An M20 x 2 adjusting screw inside a tool holder must keep its setting at 10,000 rpm, yet still turn with a hand key. Two small brakes in its flanks do this, and this part is one of them. Distances are from the screw's axis.

- Pocket in the screw: 3.9 mm across (up to 3.975), flat floor at 6 mm, mouth countersunk.
- Holder's thread: crests at 9 mm, roots at 10 mm. The brake must bear on the crests without wearing them, and must not stand out past 10 mm.
- It has to stay in its pocket while the screw is handled loose.
- Oil and coolant are present.
- 4,000 a year, two in each holder.

The brake should give way to the steel thread and still press back, which suits PA6 nylon; it also stands oil and coolant.

A plain cylinder is enough. At 4 mm across it is 0.1 mm tight in the pocket and stays put during handling. At 3.8 mm long its outer end stands 9.8 mm from the axis. That is 0.8 mm into the crests, for a firm drag. The corners of its flat end reach 10.0 mm, level with the roots. Once in, the thread itself shuts the plug into its pocket.

The plugs are sawn from 4 mm rod. At 4,000 a year a mould would not pay for so simple a shape, and the pocket's countersink leads the square-cut end in.

The part in OpenSCAD (millimetres):

```openscad
// Lock plug. z runs outward from its inner end, which sits on the pocket's floor, 6 mm from the screw's axis.

$fn = 96;

plug_d = 4;
plug_l = 3.8;

cylinder(d = plug_d, h = plug_l);
```
